At the bottom of a robot's wrist a crossed roller bearing carries the tool. Its outer ring is split and has to be clamped in the housing. The same part must keep grease off the cartons below.

Heights from the housing's lower face:
- Housing: 87 mm across, 65 mm bore. The bearing's outer ring fills it from +8 to +18. Six M4 threads on a 76 circle.
- Setting pin: a 4 mm hole in the housing, also on the 76 circle, midway between two threads, must stay reachable.
- Tool flange, turning: a 50 mm neck up to +8, and a 66 mm body that begins at -6.
- Bearing's inner ring, turning: 52 mm across.
- Shaft seal to house: 50 x 58 x 4.

Load: 240 N downward on the bearing. Build rate: 300 a year.

Clamping the split ring comes first. It lies 8 mm inside the housing, so I give the retainer a spigot 8.2 long. That leaves 0.2 mm open between the flange and the housing, and the six M4 screws press on the ring itself. 240 N is little for them.

I turn it from C45 and blacken it. The flange is 86 mm across and 4.8 thick, which ends it 1 mm above the turning tool flange.

Grease has two ways out. Along the neck, the shaft seal sits in a 58 mm seat, 4.5 deep, against a step at 55 mm. That step also clears the 52 mm inner ring. Through the open gap above the flange, an O-ring in a groove halfway along the spigot closes the bore. The wall under the groove is 3.5 mm. A seventh 4.5 mm hole lets the setting pin through.

The part in build123d (millimetres):

```python
"""Bearing retainer, the way up it is fitted: z points up, and the housing's lower face is at z = -100."""

import math
from typing import NamedTuple
from build123d import *

LEAD_IN = 0.5
PITCH = {3: 0.5, 4: 0.7, 5: 0.8, 6: 1, 8: 1.25, 10: 1.5, 12: 1.75, 16: 2}
CLEAR = {3: 3.4, 4: 4.5, 5: 5.5, 6: 6.6, 8: 9, 10: 11, 16: 18}
DRILL_POINT = 140


def polar(r, angle):
    return r * math.cos(math.radians(angle)), r * math.sin(math.radians(angle))


def ring(d, count, start=0):
    """Spots evenly spaced on a bolt circle."""
    return [polar(d / 2, start + 360 * k / count) for k in range(count)]


def down(z, x=0, y=0):
    return Plane((x, y, z), (1, 0, 0), (0, 0, -1))


def outline(plane, points):
    """A closed sketch through (u, v) or (u, v, corner radius)."""
    with BuildSketch(plane) as sketch:
        with BuildLine():
            Polyline(*[p[:2] for p in points], close=True)
        make_face()
        for u, v, r in [p for p in points if len(p) == 3]:
            fillet(sketch.vertices().sort_by_distance((u, v, 0))[0], r)
    return sketch.sketch


def turn(profile, plane=Plane.XY, mode=Mode.ADD):
    """Revolves a half section of (radius, height) about the plane's normal."""
    revolve(outline(Plane(plane.origin, plane.x_dir, -plane.y_dir), profile), Axis(plane.origin, plane.z_dir), mode=mode)


def steps(*rows, edge=LEAD_IN):
    """A stepped contour of (radius, height) from rows of (diameter, from, to), each outer corner chamfered."""
    points = []
    for k, (d, a, b) in enumerate(rows):
        first, last = k == 0 or rows[k - 1][0] < d - 2 * edge, k == len(rows) - 1 or rows[k + 1][0] < d - 2 * edge
        points += [(d / 2 - edge, a), (d / 2, a + edge)] if first else [(d / 2, a)]
        points += [(d / 2, b - edge), (d / 2 - edge, b)] if last else [(d / 2, b)]
    return points


def bores(*rows, edge=LEAD_IN):
    """The same for a bore, each mouth chamfered."""
    return [(-r, z) for r, z in steps(*[(-d, a, b) for d, a, b in rows], edge=edge)]


class Round(NamedTuple):
    """A turned piece: its outer contour and its bore, both rising along z."""
    outer: list
    inner: list = []

    @property
    def section(self):
        return self.outer + (self.inner[::-1] or [(0, self.outer[-1][1]), (0, self.outer[0][1])])


class Holes(NamedTuple):
    """Like holes from one face. With a thread, d is its major diameter and the tap drill goes three pitches further."""
    face: Plane
    spots: list
    d: float
    depth: float
    thread: bool = False
    through: bool = False
    reamed: bool = False
    counterbore: tuple = (0, 0)
    fine: float = 0
    countersink: float = 0

    @property
    def pitch(self):
        return self.fine or PITCH[self.d]

    @property
    def core(self):
        return round(self.d - self.pitch + 0.01, 1) if self.thread else self.d

    @property
    def drilled(self):
        return self.depth + (3 * self.pitch if self.thread and not self.through else 0)

    def places(self, lift=0):
        """Where the screws' heads bear."""
        return [self.face.location * Pos(u, v, lift - self.counterbore[1]) for u, v in self.spots]


def clearance(face, spots, screw, depth, **more):
    return Holes(face, spots, CLEAR[screw], depth, through=True, **more)


def drill(*groups):
    for h in groups:
        point = 0 if h.through else h.core / 2 / math.tan(math.radians(DRILL_POINT / 2))
        mouth = [(h.counterbore[0] / 2, 0), (h.counterbore[0] / 2, -h.counterbore[1]), (h.d / 2, -h.counterbore[1])] if h.counterbore[0] else [(h.d / 2, 0)]
        mouth = [(h.countersink / 2, 0), (h.d / 2, (h.d - h.countersink) / 2)] if h.countersink else mouth
        pilot = [(h.core / 2, -h.depth), (h.core / 2, -h.drilled)] if h.drilled > h.depth else []
        with BuildPart(mode=Mode.PRIVATE) as tool:
            turn([(0, 0), *mouth, (h.d / 2, -h.depth), *pilot, (0, -h.drilled - point)])
        add([h.face.location * Pos(u, v) * tool.part for u, v in h.spots], mode=Mode.SUBTRACT)


GROOVE_W = 2.7
GROOVE_DEEP = 1.5
CROSS_OD = 65


def ring_groove(d, z):
    """The groove of an O-ring on a spigot."""
    turn([(d / 2 - GROOVE_DEEP, z - GROOVE_W / 2), (d / 2 + 1, z - GROOVE_W / 2), (d / 2 + 1, z + GROOVE_W / 2), (d / 2 - GROOVE_DEEP, z + GROOVE_W / 2)], mode=Mode.SUBTRACT)


DRIVE_D = 87
DRIVE_BOTTOM = -100
CROSS_Z = -92
FLANGE_SEAL = (50, 58, 4)
FLANGE_ZERO = (0, 38)
RETAINER_SPOTS = ring(76, 6)
RETAINER_T, RETAINER_GAP = 5, 0.2  # the gap lets the screws clamp the bearing's split ring
RETAINER = Round(
    steps((DRIVE_D - 1, DRIVE_BOTTOM - RETAINER_T, DRIVE_BOTTOM - RETAINER_GAP), (CROSS_OD - 0.05, DRIVE_BOTTOM - RETAINER_GAP, CROSS_Z)),
    bores((FLANGE_SEAL[1], DRIVE_BOTTOM - RETAINER_T, DRIVE_BOTTOM - 0.5), (55, DRIVE_BOTTOM - 0.5, CROSS_Z)))
RETAINER_HOLES = clearance(down(DRIVE_BOTTOM - RETAINER_T), RETAINER_SPOTS, 4, RETAINER_T - RETAINER_GAP)
RETAINER_ZERO, RETAINER_RING_Z = RETAINER_HOLES._replace(spots=[FLANGE_ZERO]), (DRIVE_BOTTOM + CROSS_Z) / 2

with BuildPart() as retainer:
    turn(RETAINER.section)
    ring_groove(CROSS_OD, RETAINER_RING_Z)
    drill(RETAINER_HOLES, RETAINER_ZERO)

result = retainer.part
```
